Design the support pin for the free side of a robot's shoulder joint. A cheek holds it still and the arm turns on it, up to 164°/s through 240°. A drive on the other side fixes the arm's position along the axis.

From the cheek's outer face, outward positive: the cheek has a 182 mm bore with a 0.6 mm × 45° chamfer at its mouth, sixteen M6 threads on 196 mm and, midway between two of them, a 6 mm dowel at (0, 98). The arm carries a bearing, 150 × 176 × 13 mm, from -55 to -42, and a 160 × 180 × 10 mm lip seal from -41 to -31. A cable tube of 134 mm outside diameter turns with the arm right through the middle. Two M4 standoffs for a cover screw in at (±76, -15).

The sideways load on the bearing is 6.5 kN in hard moves and 12 kN in a rare hit on the joint's end stops. Grease inside, studio dust outside. We build 50 a year.

The cable tube makes this a wide ring instead of a pin. A 138 mm bore leaves 2 mm round the tube, and the bearing's 150 mm bore then leaves a 6 mm wall. That is enough: 12 kN at 36 mm from the pilot's root bends the 160 mm land with about 2.4 MPa.

I turn it from C45 in steps that grow toward the flange, so bearing and seal slide on from one end. The bearing seat is 0.03 mm under size, and its shoulder stays 0.6 mm clear of the bearing. The bearing can float, and doesn't fight the drive for the arm's position.

The 160 mm seal land is hardened against the lip's wear. Land, bearing seat and 12 mm long pilot are ground in one holding, so they run true to each other. A 208 mm flange, 10 mm thick, takes the M6 screws, a dowel hole reamed 0.03 mm over and the two M4 threads.

CAD program (FreeCAD, mm):

```python
"""J2 journal."""

import math
import FreeCAD as App
import Part
from FreeCAD import Vector

PIN_SLIP = 0.03  # the hole that goes over the dowel is reamed this much over
SLIP, FLOAT = 0.03, 0.6  # a support bearing slides on its journal, this far from the shoulder: the reducer locates the link
PLAY = 0.1  # clearance of a pilot that is milled, or over 100 across
LEAD = 0.6  # lead-in chamfer
PITCH = {3: 0.5, 4: 0.7, 5: 0.8, 6: 1, 8: 1.25, 10: 1.5, 12: 1.75, 16: 2, 9.525: 1.5875}
TAP_DRILL = {3: 2.5, 4: 3.3, 5: 4.2, 6: 5, 8: 6.8, 10: 8.5, 12: 10.2, 9.525: 8}
CLEAR = {3: 3.4, 4: 4.5, 5: 5.5, 6: 6.6, 8: 9, 10: 11, 12: 14, 9.525: 10.5}


def ring(pcd, count, start=0.0):
    turns = [math.radians(start + 360 * k / count) for k in range(count)]
    return [(pcd / 2 * math.cos(t), pcd / 2 * math.sin(t)) for t in turns]


def far(points):
    return [(x, -y) for x, y in points]


def bolt_ring(bolts):
    return ring(bolts[0], bolts[1], 180 / bolts[1])


class JOURNAL2:
    bearing = (150, 176, 13)
    seal = (160, 180, 10)
    face = 42
    seat = 97
    pilot = 182
    pilot_l = 12
    flange_d = 208
    flange_t = 10
    bore = 138
    bolts = (196, 16, 6)


J2_PIN = (0, JOURNAL2.bolts[0] / 2)
PIN_D = 6
PAD_PITCH = 30
SHOULDER_PADS = [(-76, 0), (76, 0)]


def machine(shape, table, z):
    """Cuts each row of a hole table into the shape, down from z. A tapped hole's pilot runs three pitches deeper."""
    cutters = []
    for name, kind, points, d, depth in table:
        for x, y in points:
            cutters.append(Part.makeCylinder(d / 2, depth, Vector(x, y, z - depth)))
            if kind == "tap":
                deep = depth + 3 * PITCH[d]
                cutters.append(Part.makeCylinder(TAP_DRILL[d] / 2, deep, Vector(x, y, z - deep)))
    return shape.cut(cutters)


def turned(profile):
    """A profile of (diameter, z), revolved about z."""
    points = [Vector(d / 2, 0, z) for d, z in profile]
    face = Part.Face(Part.makePolygon(points + points[:1]))
    return face.revolve(Vector(0, 0, 0), Vector(0, 0, 1), 360)


def journal_rounds(j):
    """Bearing seat, seal land and pilot: diameter, from, to, and the chamfer in the root."""
    tip = j.face - j.seat
    shoulder, pilot = tip + j.bearing[2] + FLOAT, j.pilot - PLAY
    return [(j.bearing[0] - SLIP, tip, shoulder, 0), (j.seal[0], shoulder, -j.pilot_l, 0.5), (pilot, -j.pilot_l, 0, 0.5)]


def journal_profile(j):
    outside, tip = [], j.face - j.seat
    for d, start, stop, root in journal_rounds(j):
        outside += [(d - 2 * LEAD, start), (d, start + LEAD), (d, stop - root)]
        outside += [(d + 2 * root, stop)] if root else []
    outside += [(j.flange_d, 0), (j.flange_d, j.flange_t - LEAD), (j.flange_d - 2 * LEAD, j.flange_t)]
    return outside, [(j.bore + 2, tip), (j.bore, tip + 1), (j.bore, j.flange_t - 2), (j.bore + 4, j.flange_t)]


HUB_POSTS = [(x, y + PAD_PITCH / 2) for x, y in SHOULDER_PADS]
J2_JOURNAL_HOLES = [
    ("flange screws", "drill", bolt_ring(JOURNAL2.bolts), CLEAR[JOURNAL2.bolts[2]], JOURNAL2.flange_t),
    ("dowel", "ream", [J2_PIN], PIN_D + PIN_SLIP, JOURNAL2.flange_t + 1),
    ("cover posts", "tap", far(HUB_POSTS), 4, 11),
]
profile = journal_profile(JOURNAL2)
holes = J2_JOURNAL_HOLES

part = turned(profile[0] + profile[1][::-1])
result = machine(part, holes, JOURNAL2.flange_t)
Part.show(result)
```
